This part closes the front of a small servo motor, carries its front bearing and bolts to the customer's machine; 3,000 are needed a year. Measured rearward from the mounting face, it offers a 50 mm spigot 2.5 mm forward and four M5 threads on a 65 mm circle, holds a 12 × 32 × 10 mm bearing from 1.5 mm with a 32 mm DIN 472 circlip ahead of it, and meets a steel tube, 83 mm outside and 70 mm inside, at 27.5 mm. Two M4 rods at 31.5 mm radius, midway between M5 threads, pull at 2.5 kN each, a 2 mm dowel at 39 mm radius, a quarter turn from the rods, clocks the tube, the winding turns behind 17 mm within 25 mm radius, and the bearing brings 157 N radially and 180 N rearward, in dust and splashed water.

The spigot, bearing seat and tube register must run true to each other, so the shield is turned, from aluminium 6061-T6. A 13.5 mm plate does most of the work. The M5 holes go 10 mm into it from the front and the rod holes 10.5 mm from the back, so all stay blind and let no water through. The M4 threads are 8.5 mm deep, which leaves 2 mm to spare when a rod is screwed in 6.5 mm.

Behind the bearing the bore narrows to 27 mm. That leaves a 2.5 mm ledge under the outer ring, which takes the rearward 180 N directly; the circlip groove in front only holds the ring against forward forces.

Behind the plate the shield is bored to 68 mm, which leaves 3.5 mm ahead of the winding. The skirt's wall is 7.5 mm, and its last 3 mm steps down to 69.96 mm to centre the tube.

The model, in FreeCAD:

```python
"""Front shield."""

import math

import FreeCAD as App
import Part
from FreeCAD import Vector

SLIP = 0.04
SEAT_FIT = 0.01
EDGE = 0.5
LEAD_IN = 0.3
POLES = (45, 135, 225, 315)  # the M5 threads
SCREW_ANGLES = (90, 270)  # the M4 rods, midway between M5 threads
KEY_ANGLE = 180  # the dowel
DOWEL_D = 2
DOWEL_DEPTH = 4
YOKE_DOWEL_R = 39
BODY_D, SHIELD_L = 83, 27.5
SPIGOT_D, SPIGOT_L, MOUNT_CIRCLE, MOUNT_D, MOUNT_DEPTH = 50, 2.5, 65, 5, 8  # IEC 60072 face FT65
MOUNT_DRILL, MOUNT_DRILL_DEPTH = 4.2, 10
SHIELD_PLATE, SHIELD_BORE, SHIELD_HOLE = 13.5, 68, 27
REGISTER_L = 3
TIE_R = 31.5
TIE_D = 4
TIE_PITCH = 0.7
TIE_TAP_DEPTH, TIE_DRILL_DEPTH = 8.5, 10.5
YOKE_LAND = 70
FRONT_D, FRONT_WIDTH, FRONT_AT = 32, 10, 1.5  # 6201
GROOVE_D, GROOVE_W = 33.7, 1.3  # DIN 472


def polar(r, angle, z=0):
    return Vector(r * math.cos(math.radians(angle)), r * math.sin(math.radians(angle)), z)


def rims(part, *places):
    """The round edges at each (diameter, z)."""
    circles = [e for e in part.Edges if isinstance(e.Curve, Part.Circle)]
    return [e for e in circles if any(abs(2 * e.Curve.Radius - d) < 1e-3 and (e.Curve.Center - Vector(0, 0, z)).Length < 1e-3 for d, z in places)]


def stepped(steps):
    """A stepped shaft."""
    first, *others = [Part.makeCylinder(d / 2, top - bottom, Vector(0, 0, bottom)) for d, bottom, top in steps]
    return first.multiFuse(others).removeSplitter()


end, register = SHIELD_L + REGISTER_L, YOKE_LAND - SLIP
seat, shoulder = FRONT_D + SEAT_FIT, FRONT_AT + FRONT_WIDTH

shield = stepped([(SPIGOT_D, -SPIGOT_L, 0), (BODY_D, 0, SHIELD_L), (register, SHIELD_L, end)])
shield = shield.cut(stepped([(seat, -SPIGOT_L, shoulder), (SHIELD_HOLE, shoulder, SHIELD_PLATE), (SHIELD_BORE, SHIELD_PLATE, end)]))
shield = shield.makeChamfer(EDGE, rims(shield, (SPIGOT_D, -SPIGOT_L), (seat, -SPIGOT_L), (BODY_D, 0)))
shield = shield.makeChamfer(LEAD_IN, rims(shield, (BODY_D, SHIELD_L), (register, end)))

shield = shield.cut(Part.makeCylinder(GROOVE_D / 2, GROOVE_W, Vector(0, 0, FRONT_AT - GROOVE_W)))

for a in POLES:
    base = polar(MOUNT_CIRCLE / 2, a)
    shield = shield.cut(Part.makeCylinder(MOUNT_D / 2, MOUNT_DEPTH, base))
    shield = shield.cut(Part.makeCylinder(MOUNT_DRILL / 2, MOUNT_DRILL_DEPTH, base))

for a in SCREW_ANGLES:
    shield = shield.cut(Part.makeCylinder(TIE_D / 2, TIE_TAP_DEPTH, polar(TIE_R, a, SHIELD_PLATE - TIE_TAP_DEPTH)))
    shield = shield.cut(Part.makeCylinder((TIE_D - TIE_PITCH) / 2, TIE_DRILL_DEPTH, polar(TIE_R, a, SHIELD_PLATE - TIE_DRILL_DEPTH)))
    shield = shield.cut(Part.makeCone(TIE_D / 2, TIE_D / 2 + LEAD_IN, LEAD_IN, polar(TIE_R, a, SHIELD_PLATE - LEAD_IN)))

shield = shield.cut(Part.makeCylinder(DOWEL_D / 2, DOWEL_DEPTH, polar(YOKE_DOWEL_R, KEY_ANGLE, SHIELD_L - DOWEL_DEPTH)))

result = shield
Part.show(result)
```
